Design the eye by which a gas cylinder pushes against its fixed pivot. Datum: the pivot's axis and the bearing's middle plane.

- Bearing: sealed spherical roller, 50 x 90 x 28 mm, with a grease groove round its outer ring. It is fitted from the outer side, and must be greased in place.
- Cylinder: its end is a flat face 150 mm across, square to the thrust and 62 mm from the pivot's axis. An M16 x 1 stud, 12 mm long, stands out of its middle.
- Thrust toward the pivot: 41 to 53 kN, with 60 at peak. Without gas, the stud only carries the cylinder's weight.
- A fixed bracket lies 40 mm from the middle plane on the inner side, and the pin's head 41 mm on the outer.
- It swings about 20 degrees, slowly and often.
- Splashes, dust; 300 pieces a year.

All working load is compression, so the cylinder should press on a broad face and the stud should only keep the two together. A round block of C45, 156 mm across and 78 wide, is turned and bored, then milled flat at 62 mm. The flat is about 95 x 78 mm and sees 60,000 / 7,200 = 8 MPa.

The bearing's seat is 89.96 mm, 0.04 tight, and ground. It is open to the outer side; on the inner side the bore narrows to 80 and gives the outer ring a shoulder. Behind the flat, 17 mm of steel carries the thrust to the bearing. The M16 x 1 thread is flat-bottomed and 13.5 deep, and its drilling stops 1.8 mm short of the seat.

Opposite the flat, a nipple's thread and a 6 mm hole lead grease to the bearing's groove. The width leaves 1 mm to the bracket and 2 to the pin's head. The outer face has seven M6 threads.

The part in build123d (millimetres):

```python
"""Rear eye."""

import math
from dataclasses import dataclass, replace
from build123d import *

PITCH = {3: 0.5, 4: 0.7, 5: 0.8, 6: 1, 8: 1.25, 10: 1.5, 12: 1.75, 16: 2}  # ISO 261 coarse
EDGE_BREAK = 0.5
HARD = 0.04


def on_x(x, way=1, y=0, z=0):
    """A face that looks along x; its own x points up."""
    return Plane((x, y, z), x_dir=(0, 0, 1), z_dir=(way, 0, 0))


def on_z(z, way=1, x=0, y=0):
    return Plane((x, y, z), x_dir=(1, 0, 0), z_dir=(0, 0, way))


def polar(r, angle):
    return r * math.cos(math.radians(angle)), r * math.sin(math.radians(angle))


@dataclass(frozen=True)
class Holes:
    """Like holes in one face. A tapped hole has its thread to depth, and is drilled three pitches deeper, or 1.7 if its bottom is flat."""
    plane: Plane
    points: tuple
    d: float
    depth: float
    pitch: float = 0
    sink_d: float = 0
    sink: float = 0
    flat: bool = False
    reamed: bool = False
    run_on: float = 0  # how far the drill goes past the reamer

    @property
    def drill(self):
        core = self.d - self.pitch - (0.2 if self.d <= 13 else 0.5) * self.reamed
        return round(core + 0.01, 1) if core <= 13 else round(2 * core) / 2

    @property
    def drilled(self):
        return self.depth + (1.7 if self.flat else 3) * self.pitch + self.run_on

    @property
    def point(self):
        return 0 if self.flat else 0.3 * self.drill

    @property
    def places(self):
        return [self.plane.location * Pos(*p) for p in self.points]

    @property
    def section(self):
        mouth = [(self.sink_d / 2, 0), (self.sink_d / 2, -self.sink), (self.d / 2, -self.sink)] if self.sink else [(self.d / 2, 0)]
        core = [(self.drill / 2, -self.depth), (self.drill / 2, -self.drilled)] if self.drilled > self.depth else []
        return [(0, 0), *mouth, (self.d / 2, -self.depth), *core, (0, -self.drilled - self.point)]

    @property
    def threads(self):
        return [dict(male=False, d=self.d, pitch=self.pitch, **{"from": list(p.position), "to": list((p * Pos(0, 0, -self.depth)).position)}) for p in self.places]

    def at(self, place):
        return replace(self, plane=Plane(place * self.plane.location))


def tapped(plane, points, m, depth):
    return Holes(plane, tuple(points), m, depth, PITCH[m])


def small_port(plane, depth, points=((0, 0),)):
    """M10 x 1, for a DIN 906 plug or a DIN 71412 nipple."""
    return Holes(plane, points, 10, depth, 1)


@dataclass(frozen=True)
class Turned:
    """A turned shape along z. Outside and inside are runs of (from z, diameter); grooves are (from z, width, diameter); a lead is the (z, height, length) of a slope into a bore, a ramp that of one onto a seat, and a nose the (height, length) of a cone on the last end."""
    outside: tuple
    end: float
    inside: tuple = ()
    grooves: tuple = ()
    inner_grooves: tuple = ()
    chamfer: float = EDGE_BREAK
    lead: tuple = ()
    nose: tuple = ()
    ramp: tuple = ()

    def side(self, runs, way):
        """The corners of one side from the first end to the last, with every standing edge broken."""
        points, ends = [], [z for z, _ in runs[1:]] + [self.end]
        for k, ((z0, d), z1) in enumerate(zip(runs, ends)):
            r = d / 2
            for z, along, other in ((z0, 1, k - 1), (z1, -1, k + 1)):
                step = way * (r - runs[other][1] / 2) if 0 <= other < len(runs) else math.inf
                c = min(self.chamfer, step) if d and step > 0 else 0
                slope = self.ramp if way > 0 else self.lead
                height, length = slope[1:] if slope[:1] == (z,) and step > 0 else self.nose if way > 0 and self.nose and z == self.end else (c, c)
                points += [(r - way * height, z), (r, z + along * length)][::along] if height else [(r, z)]
        return [p for p, q in zip(points, points[1:] + [None]) if p != q]

    @property
    def section(self):
        return self.side(self.outside, 1) + self.side(self.inside or ((self.outside[0][0], 0),), -1)[::-1]

    def diameter(self, z, inside=False):
        return [d for start, d in (self.inside if inside else self.outside) if start <= z][-1]


REAR_BEARING = (50, 90, 28)
BEARING_HALF = 14
REAR_EYE = Turned(((-39, 156),), 39, ((-39, 80), (-BEARING_HALF, REAR_BEARING[1] - HARD)), chamfer=1)
REAR_EYE_HOLES = tapped(on_z(39), [polar(69, a) for a in (75, 90, 105, 180, 255, 270, 285)], 6, 10)
REAR_EYE_FLAT = 62
REAR_STUD = (16, 1)
REAR_EYE_THREAD = Holes(on_x(REAR_EYE_FLAT), ((0, 0),), REAR_STUD[0], 13.5, REAR_STUD[1], flat=True)
REAR_NIPPLE = small_port(on_x(-REAR_EYE.outside[0][1] / 2, -1), 9)
REAR_EYE_WAY = Holes(REAR_NIPPLE.plane, ((0, 0),), 6, 35)


def outline(points, plane=Plane.XY):
    """A flat face through corner points."""
    with BuildSketch(plane) as sketch:
        with BuildLine():
            Polyline(*points, close=True)
        make_face()
    return sketch.sketch


def turn(points, plane=Plane.XY):
    """Revolves a half section of (radius, height) about a plane's normal."""
    with BuildPart(mode=Mode.PRIVATE) as solid:
        revolve(outline(points, Plane.XZ), Axis.Z)
    return plane * solid.part


def hoop(inner, outer, start, end):
    return turn([(inner / 2, start), (outer / 2, start), (outer / 2, end), (inner / 2, end)])


def cut(*features):
    """Cuts holes and seats out of the piece that is being built."""
    for feature in features:
        tool = turn(feature.section)
        add([place * tool for place in feature.places], mode=Mode.SUBTRACT)


def turned(shape):
    """Adds a turned shape with its grooves."""
    add(turn(shape.section))
    for z, width, d in shape.grooves:
        add(hoop(d, shape.diameter(z + width / 2) + 0.01, z, z + width), mode=Mode.SUBTRACT)
    for z, width, d in shape.inner_grooves:
        add(hoop(d / 2, d, z, z + width), mode=Mode.SUBTRACT)


def way(place, *direction):
    return [round(v, 6) for v in (place * Pos(*(direction or (0, 0, 1)))).position - place.position]


with BuildPart() as eye:
    turned(REAR_EYE)
    with Locations((REAR_EYE_FLAT, 0, 0)):
        Box(40, 200, 100, align=(Align.MIN, Align.CENTER, Align.CENTER), mode=Mode.SUBTRACT)
    cut(REAR_EYE_THREAD, REAR_EYE_HOLES, REAR_EYE_WAY, REAR_NIPPLE)

result = eye.part
```
